Cooling water crosses a high-voltage power supply from one side-wall port to the other, passing under a heat-spreading plate on the way. Design the line between the ports.

Datum: bottom of the first port's socket; x along the wall, y into the case.

- Brass port sockets, 10.1 mm bore and 10 mm deep, at x = 0 and x = 30, both facing +y. The joints are brazed.
- The plate covers x = -221 to -61 and y = 99 to 479. The line lies in its underside, all in one plane.
- Heat enters along x = -141 (transformers), -111 (mains rectifier) and -78 (transistors). Screws pass through the plate on those same lines, M4 on the first two and M3 on the third.
- Flow 4 l/min, 900 W, 6 bar in use, 10 bar in test.
- No joint is allowed inside the case except at the ports.
- One per unit, 400 units a year.

With no joint allowed between the ports, the line is a single bent tube. Copper conducts well, brazes to brass and bends easily. The sockets call for 10 mm outside; a 1 mm wall leaves an 8 mm bore. At 10 bar the wall stress is 1 x 8 / (2 x 1) = 4 MPa, and 4 l/min flows at 1.3 m/s, fast enough to be turbulent.

Two long legs run under the plate at x = -131 and -91. They pass between the screw lines: the nearest M4 thread, at x = -141, is 3 mm from the tube wall. One leg lies partly under the transformers, the other close to the transistors.

All bends have a 20 mm radius, two diameters, so one bending die makes the four quarter bends and the half circle that joins the legs. The two runs towards the ports cross the case at y = 42 and 68, 16 mm apart face to face. Each end keeps at least 22 mm straight, of which 10 mm enters the socket. The tube is about 1.18 m long.

CAD program (CadQuery, mm):

```python
"""Water tube.

The origin is the middle of the case, at the height of the tube's axis.
The brief's datum, the bottom of the first port's socket, lies at x = 196, y = -240.
"""

import cadquery as cq

W = 504
PORTS = (196, 226)
FITTING_L = 28
FITTING_PROUD = 6
TUBE_D = 10
TUBE_WALL = 1
TUBE_R = 20
SOCKET_DEPTH = 10
LOOP_X = 85
TUBE_END, TUBE_CROSS, TUBE_TURN = -W / 2 - FITTING_PROUD + FITTING_L - SOCKET_DEPTH, (-198, -172), 228


def tube_path():
    """Centre line of the water tube: two legs, joined by a half circle."""
    out, back = LOOP_X - TUBE_R, LOOP_X + TUBE_R
    return (
        cq.Workplane("XY")
        .moveTo(PORTS[0], TUBE_END)
        .lineTo(PORTS[0], TUBE_CROSS[0] - TUBE_R)
        .tangentArcPoint((-TUBE_R, TUBE_R))
        .lineTo(out + TUBE_R, TUBE_CROSS[0])
        .tangentArcPoint((-TUBE_R, TUBE_R))
        .lineTo(out, TUBE_TURN - TUBE_R)
        .threePointArc((LOOP_X, TUBE_TURN), (back, TUBE_TURN - TUBE_R))
        .lineTo(back, TUBE_CROSS[1] + TUBE_R)
        .tangentArcPoint((TUBE_R, -TUBE_R))
        .lineTo(PORTS[1] - TUBE_R, TUBE_CROSS[1])
        .tangentArcPoint((TUBE_R, -TUBE_R))
        .lineTo(PORTS[1], TUBE_END)
        .wire()
    )


path = tube_path()
result = (
    cq.Workplane("XZ", origin=(PORTS[0], TUBE_END, 0))
    .circle(TUBE_D / 2)
    .circle(TUBE_D / 2 - TUBE_WALL)
    .sweep(path)
)
```
